- Turns the stroke of a 65 × 48 mm single-cylinder engine into rotation, and drives an alternator in front and a timing gear behind.
- Datum: where the cylinder's axis meets the shaft's; y runs to the rear.
- Connecting rod: aluminium, without bearing shells, split at the big end; bore 28 with 0.7 mm chamfers, width 22, at y 0.
- Ball bearings 25 × 52 × 15: inner faces at y −28 and 50.
- Lip seal for a 25 mm shaft, y −60 to −53.
- Timing gear: bore 26, y 37 to 50; key 4 × 4 × 10 at y 43.
- Alternator hub: taper 1:5, from Ø24.8 at y −78 to Ø17.4 at y −115; the same key at y −86; M14 × 1.5 nut from y −118.
- Both keys point toward the crankpin.
- Room for the webs: y −27 to 27, radius 46; beyond that come the piston's hollow skirt at its lowest, the camshaft and the oil.
- Gas peak 12 kN; 7.8 N·m mean torque; 4,800 rpm.
- 30,000 a year.

Since the rod is split, the shaft can be one piece. I forge it in 42CrMo4, which is tough and can be hardened locally, and then turn and grind it.

- **Crankpin.** It stands 24 mm off the axis, half the stroke. 12 kN on 28 by 19.6 mm, the rod's bore between chamfers of 1.2 mm, is about 22 MPa. The aluminium rod runs directly on it, so the pin is induction-hardened and ground. It is 22.6 mm long, for 0.6 mm of side play, but with its present chamfers the rod doesn't get it: the fillets at the pin's ends have a radius of 1 mm, and the 0.7 mm chamfers of the rod's bore ride up on them after about 0.2 mm to either side. They must grow before the parts are made, so I ask the rod's designer for 1.2 mm, on rod and cap: the bore then ends 0.2 mm short of the fillet even when the rod touches a web.
- **Hollow pin.** A 14 mm hole right through takes out about 60 g, which the counterweights then need not balance.
- **Webs.** They are 15 mm thick at the middle and end 1.2 mm before the front bearing. The counterweights reach a radius of 44 mm, at least 2 mm clear of piston, camshaft and oil.
- **Ends.** Each steps down outward, so gear and bearings slide on from their own side. The taper centres the alternator's heavy rotor without play, and the nut draws it tight.

CAD program (build123d, mm):

```python
"""Crankshaft."""

import math
from build123d import *

def polar(r, angle, at=(0, 0)):
    return at[0] + r * math.cos(math.radians(angle)), at[1] + r * math.sin(math.radians(angle))


FORGE_DRAFT = 5
ROUGH_STOCK = 1
LEAD_IN = 0.5  # chamfer at the mouth of a seat and the end of a shaft
SIDES = (1, -1)
WAYS = {"X": Vector(1, 0, 0), "Y": Vector(0, 1, 0), "Z": Vector(0, 0, 1)}
PLANES = {"X": Plane.YZ, "Y": Plane.XZ, "Z": Plane.XY}  # a sketch across X is drawn in (y, z), across Y in (x, z), across Z in (x, y)
STROKE = 48
THROW = STROKE / 2
CRANKPIN_D = 28
CHEEK_Y, WEB_Y, WEIGHT_R = 11.3, (11.8, 26.8), 44  # the weights balance the crankpin, the big end and half the piston
CRANKPIN_BORE, CRANKPIN_BORE_AT = 14, (0, THROW + 1.5)
JOURNAL_D = 25
BEARING_W = 15
BEARING_Y = (-28, 50)  # inner faces
SEAL_TRACK = JOURNAL_D - 0.05
GEAR_SEAT_D = 26
CRANK_END_Y = BEARING_Y[1] + BEARING_W
GEAR_Y = (37, 47)
TAPER_Y, TAPER_D, NOSE_Y, NOSE_THREAD = (-115, -78), (17.4, 24.8), -133, (14, 1.5)  # 1 in 5
NOSE_RELIEF, CENTRE_HOLE = (11.8, 2.65), 4
KEYS, KEY_W = [(-86, 9.4, 10), (43, 10.5, 10)], 4  # y, floor, length: rotor and timing gear


def outline(corners, r=0):
    """A sketch through corners (u, v) or (u, v, radius); r rounds those that name no radius."""
    spots, ends, edges = [Vector(c[0], c[1]) for c in corners], [], []
    for k, (here, corner) in enumerate(zip(spots, corners)):
        radius = corner[2] if len(corner) > 2 else r
        if radius <= 0:
            ends.append((here, None, here))
            continue
        back, on = (spots[k - 1] - here).normalized(), (spots[(k + 1) % len(spots)] - here).normalized()
        half = math.acos(back.dot(on)) / 2
        leg = radius / math.tan(half)
        ends.append((here + back * leg, here + (back + on).normalized() * (radius / math.sin(half) - radius), here + on * leg))
    for k, (start, middle, end) in enumerate(ends):
        if (start - ends[k - 1][2]).length > 1e-6:
            edges.append(Edge.make_line(ends[k - 1][2], start))
        if middle is not None:
            edges.append(Edge.make_three_point_arc(start, middle, end))
    return Face(Wire(edges))


def both(half):
    """The corners of a right half, from the bottom up, and their mirror image."""
    return [*half, *((-c[0], *c[1:]) for c in reversed(half) if c[0])]


def disc(d, at=(0, 0)):
    return Face(Wire.make_circle(d / 2, Plane(origin=(*at, 0))))


def link(a, b, d, d_b=None):
    """Two circles and the tangents between them."""
    ra, rb = d / 2, (d_b or d) / 2
    way, spread = math.degrees(math.atan2(b[1] - a[1], b[0] - a[0])), math.degrees(math.acos((ra - rb) / math.dist(a, b)))
    round_a = [polar(ra, way + turn, a) for turn in (spread, 180, -spread)]
    round_b = [polar(rb, way + turn, b) for turn in (-spread, 0, spread)]
    return Face(Wire([Edge.make_three_point_arc(*round_a), Edge.make_line(round_a[2], round_b[0]), Edge.make_three_point_arc(*round_b), Edge.make_line(round_b[2], round_a[0])]))


def laid(sketch, axis, at):
    return Pos(WAYS[axis] * at) * (PLANES[axis] * sketch)


def prisms(sketches, axis, start, end, draft=0):
    """Sketches extruded along an axis; with draft they narrow from start to end."""
    way, out = WAYS[axis] * (end - start), []
    for sketch in sketches if isinstance(sketches, list) else [sketches]:
        solid = Solid.extrude(laid(sketch, axis, start), way)
        if draft:
            walls = [f for f in solid.faces() if abs(f.normal_at().dot(WAYS[axis])) < 0.5]
            solid = solid.draft(walls, Plane(WAYS[axis] * start, z_dir=way), draft)
        out.append(solid)
    return out


def prism(sketch, axis, start, end, draft=0):
    return prisms(sketch, axis, start, end, draft)[0]


def pocket(sketches, axis, start, end, draft=0):
    add(prisms(sketches, axis, start, end, draft), mode=Mode.SUBTRACT)


def spun(profile, axis="Z", at=(0, 0)):
    """A profile (radius, place along the axis[, corner radius]) revolved about the axis through at."""
    flat = outline([(c[0], -c[1] if axis == "Y" else c[1], *c[2:]) for c in profile])
    return PLANES[axis] * (Pos(*at) * Solid.revolve(Plane.XZ * flat, 360, Axis.Z))


def turned(profile, axis="Z", spots=((0, 0),)):
    add([spun(profile, axis, at) for at in spots])


def bored(profile, axis="Z", spots=((0, 0),)):
    add([spun(profile, axis, at) for at in spots], mode=Mode.SUBTRACT)


def within(solids, body):
    return [s for solid in solids for s in (solid & body).solids()]


def crank_ends(stock=0):
    """The turned profiles of the crankshaft, each from its end to its shoulder."""
    seat, gear = (d / 2 + 0.005 + stock for d in (JOURNAL_D, GEAR_SEAT_D))
    track, (small, large), nose, step = SEAL_TRACK / 2 + stock, TAPER_Y, NOSE_THREAD[0] / 2, BEARING_Y[0] - BEARING_W
    return ([(nose - 1.2, NOSE_Y), (nose, NOSE_Y + 1.2), (nose, small), (TAPER_D[0] / 2 + stock, small), (TAPER_D[1] / 2 + stock, large), (track, large + 1), (track, step - 2), (seat, step),
             (seat, BEARING_Y[0], 0.6), (17, BEARING_Y[0])],
            [(seat - stock / 2 - LEAD_IN, CRANK_END_Y), (seat, CRANK_END_Y - 1.5), (seat, BEARING_Y[1]), (gear, BEARING_Y[1] - 1.5), (gear, GEAR_Y[0], 0.6), (17, GEAR_Y[0])])


def crankpin_profile():
    """Its fillets of 1 mm need chamfers of 1.2 mm in the rod's bore."""
    r = CRANKPIN_D / 2 - 0.025
    return [(r + 4.5, -CHEEK_Y), (r, -CHEEK_Y, 1), (r, CHEEK_Y, 1), (r + 4.5, CHEEK_Y)]


def turn_end(profile, axis="Y"):
    """Takes a forged shaft down to a profile that runs from its end, and gives the end a centre hole."""
    end, way = profile[0][1], math.copysign(1, profile[0][1] - profile[-1][1])
    centre = [(0, end - way * CENTRE_HOLE * math.sqrt(3) / 2), (CENTRE_HOLE / 2, end)]
    bored([*centre, *profile, (profile[-1][0], end + 5 * way), (0, end + 5 * way)], axis)


def lozenge(y0, y1):
    """A slab across y with the draft of a forging whose dies part on x = 0."""
    fall = 50 * math.tan(math.radians(FORGE_DRAFT - 1))
    return prism(outline(both([(0, y0), (50, y0 + fall), (50, y1 - fall), (0, y1)])), "Z", -50, 50)


def crankshaft_forging():
    """The dies part on x = 0."""
    (inner, outer), r, pin = WEB_Y, JOURNAL_D / 2 + ROUGH_STOCK, CRANKPIN_D / 2 + ROUGH_STOCK
    rim = [polar(WEIGHT_R, a) for a in (188, 270, 352)]
    weight = Face(Wire([Edge.make_three_point_arc(*rim), *Wire.make_polygon([rim[2], (16, 7), (-16, 7), rim[0]], close=False).edges()]))
    weight = weight.fillet_2d(4, [v for v in weight.vertices() if v.Y < 0])
    with BuildPart() as p:
        for s in SIDES:
            arm = prism(link((0, 0), (0, THROW), 42, 38), "Y", 0, s * 30) & lozenge(*sorted((-s * 20, s * 31.5))).rotate(Axis.X, s * 19)
            add(within([prism(weight, "Y", 0, s * 30) + arm], lozenge(*sorted((s * inner, s * outer)))))
        turned([(0, -16), (pin + 3, -16), (pin + 2.6, -10.4), (pin, -9.4, 2), (pin, 9.4, 2), (pin + 2.6, 10.4), (pin + 3, 16), (0, 16)], "Y", [(0, THROW)])
        turned([(0, NOSE_Y - 3), (8.4, NOSE_Y - 3), (r, TAPER_Y[1]), (r, BEARING_Y[0] - 2.2, 2), (16.2, BEARING_Y[0] - 1), (16.5, -20), (0, -20)], "Y")
        turned([(0, 20), (16.2, 20), (16.2, GEAR_Y[0] + 1), (r + 0.6, GEAR_Y[0] + 2.2, 2), (r + 0.2, CRANK_END_Y + 3), (0, CRANK_END_Y + 3)], "Y")
        add(lozenge(NOSE_Y - 1.8, CRANK_END_Y + 2), mode=Mode.INTERSECT)
    return p.part


def keyway_ends(y, long):
    return [(0, y + s * (long - KEY_W) / 2) for s in SIDES]


d, wide = NOSE_RELIEF
with BuildPart() as p:
    add(crankshaft_forging())
    for profile in crank_ends():
        turn_end(profile)
    bored([(d / 2, TAPER_Y[0] - wide), (d, TAPER_Y[0] - wide), (d, TAPER_Y[0]), (d / 2, TAPER_Y[0])], "Y")
    bored(crankpin_profile(), "Y", [(0, THROW)])
    pocket(disc(CRANKPIN_BORE, CRANKPIN_BORE_AT), "Y", -WEB_Y[1], WEB_Y[1])
    for y, floor, long in KEYS:
        pocket(link(*keyway_ends(y, long), KEY_W), "Z", floor, JOURNAL_D / 2 + 1)

result = p.part
```
